This part closes the top of a countertop pancake machine and is wiped daily with detergent; 1,000 are needed a year. Measured from the middle of the door's face (x right, y back) and from the counter (z), it meets a door edge at y -22, z 315, side panels whose outer faces lie at x ±298.8 and reach up to z 330, and a rear wall whose outer face is at y 354 and whose top edge, right of x 150, is at z 363.5, while a lid 402 x 266 mm (x -272 to 130, y 29 to 295) lies flush with it at z 372. Behind y 316 a carriage travels between x -166 and 136 and reaches z 371 under a separate raised cover that starts at y 303 and ends at x 161, and at the right rear a filter 10 mm thick, its back at y 352.8 and its top at z 350, slides out sideways. The part is welded from inside to the top edges, at z 371, of a bulkhead (y 297 to 298.5) and of the pouch chamber's front wall (y 26.5 to 28), and the spring that latches the door is welded inside its front.

The shell is seen, touched and washed, so it is 1 mm stainless 304, laser cut and folded. Dies for 1,000 a year would cost more than they save.

Its sides stand at x ±300. Their inner faces are at 299, so the side panels slide up inside with 0.2 mm to spare and overlap by 14 mm. The front leans 19 mm over its 56 mm height and ends at z 316, 1 mm above the door.

The lid's opening is 405 x 268 mm, which leaves 1 mm around the lid and 2 mm at its left end. The carriage reaches the underside of the sheet, so the top is cut away behind y 308, from x -284 to 150, and left open to the rear. To the right of the raised cover, an 8 mm flange turns down, flush with the rear wall. A notch in the right side, 12 mm wide and up to z 351, lets the filter out.

The model, in build123d:

```python
"""Top shell."""

from collections import namedtuple
from math import atan2, cos, degrees, hypot, radians, sin, tan
from build123d import *

T = 1.0
B = 2 * T
HALF = 300
PANEL_X = 298.8
TOP = 372
SEAM = 316
BACK = 354
BROW, NOSE = (-3, TOP), (-22, SEAM)
STRIP_X = 161
STRIP_Y = 308
MOUTH_X, MOUTH_Y = (-274, 131), (28, 296)
CARRIAGE_ROOM = (-284, 150)  # under the raised strip
EXHAUST = (231, 303)
Filter = namedtuple("Filter", "length height handle columns")
EXHAUST_FILTER = Filter(118, 94, 102, 4)
FILTER_T = 10


def front(y):
    """Sketch in x and z; a positive extrusion comes forward."""
    return Plane.XZ.offset(-y)


def side(x):
    """Sketch in y and z; a positive extrusion goes right."""
    return Plane.YZ.offset(x)


def level(z):
    return Plane.XY.offset(z)


def polar(r, angle):
    return r * cos(radians(angle)), r * sin(radians(angle))


def toward(p, q, distance):
    k = distance / hypot(q[0] - p[0], q[1] - p[1])
    return p[0] + k * (q[0] - p[0]), p[1] + k * (q[1] - p[1])


def turn_at(a, p, b):
    """The angle by which a path turns left at p."""
    u, v = (p[0] - a[0], p[1] - a[1]), (b[0] - p[0], b[1] - p[1])
    return atan2(u[0] * v[1] - u[1] * v[0], u[0] * v[0] + u[1] * v[1])


def shifted(points, distance, closed=False):
    """The path moved to its left; rounded corners stay concentric."""
    moved = []
    for k, p in enumerate(points):
        a, b = points[k - 1], points[(k + 1) % len(points)]
        first, last = not closed and k == 0, not closed and k == len(points) - 1
        heading = atan2(b[1] - p[1], b[0] - p[0]) if first else atan2(p[1] - a[1], p[0] - a[0])
        turn = 0 if first or last else turn_at(a, p, b)
        du, dv = polar(distance / cos(turn / 2), degrees(heading + turn / 2) + 90)
        moved.append((p[0] + du, p[1] + dv, *(r and r - distance * (1 if turn > 0 else -1) for r in p[2:])))
    return moved


def outline(points, mode=Mode.ADD):
    """A polygon; a third number rounds that corner."""
    corners, edges = [], []
    for k, p in enumerate(points):
        a, b, r = points[k - 1], points[(k + 1) % len(points)], p[2] if len(p) > 2 else 0
        half = abs(turn_at(a, p, b)) / 2
        start, end = toward(p, a, r * tan(half)), toward(p, b, r * tan(half))
        corners.append((start, end))
        if r:
            chord = ((start[0] + end[0]) / 2, (start[1] + end[1]) / 2)
            edges.append(Edge.make_three_point_arc(start, toward(p, chord, r / cos(half) - r), end))
    edges += [Edge.make_line(a[1], b[0]) for a, b in zip(corners, corners[1:] + corners[:1])]
    add(Face(Wire(edges)), mode=mode)


def rect(u0, u1, v0, v1, r=0, mode=Mode.ADD):
    outline([(u0, v0, r), (u1, v0, r), (u1, v1, r), (u0, v1, r)], mode)


def window(u0, u1, v0, v1, r=0):
    rect(u0, u1, v0, v1, r, Mode.SUBTRACT)


def folded(points, t=T):
    """The section of folded sheet: one face follows the points, and the metal lies to their left."""
    radii = [0, *(2 * t if turn_at(*points[k:k + 3]) > 0 else t for k in range(len(points) - 2)), 0]
    face = [(*p, r) for p, r in zip(points, radii)]
    outline(face + shifted(face, t)[::-1])


def handed(points, s):
    """A right-hand section, or its left-hand twin with the metal on the same side."""
    return points if s > 0 else [(-p[0], *p[1:]) for p in reversed(points)]


with BuildPart() as part:
    with BuildSketch(side(B - HALF)):
        folded([(10, TOP), BROW, NOSE])
    extrude(amount=2 * (HALF - B))
    with BuildSketch(side(-PANEL_X)):
        folded([toward(BROW, NOSE, 3), NOSE])
    extrude(amount=2 * PANEL_X)
    with BuildSketch(level(TOP)):
        rect(B - HALF, HALF - B, 10, BACK - B)
        window(*MOUTH_X, *MOUTH_Y, 1)
        window(*CARRIAGE_ROOM, STRIP_Y, BACK + 5, 3)
    extrude(amount=-T)
    with BuildSketch(side(STRIP_X + 2)):
        folded([(BACK, TOP - 8), (BACK, TOP), (BACK - 5, TOP)])
    extrude(amount=HALF - B - STRIP_X - 2)
    for s in (-1, 1):
        with BuildSketch(front(BACK - B)):
            folded(handed([(HALF, TOP - 5), (HALF, TOP), (HALF - 5, TOP)], s))
        extrude(amount=BACK - B + 1.5)
        with BuildSketch(side(s * HALF)):
            outline([toward(BROW, NOSE, 3), NOSE, (BACK, SEAM), (BACK, toward(BROW, NOSE, 3)[1])])
            if s > 0:
                window(BACK - FILTER_T - 2, BACK + 1, SEAM - 1, EXHAUST[1] + EXHAUST_FILTER.height / 2 + 1)
        extrude(amount=-s * T)

result = part.part
```
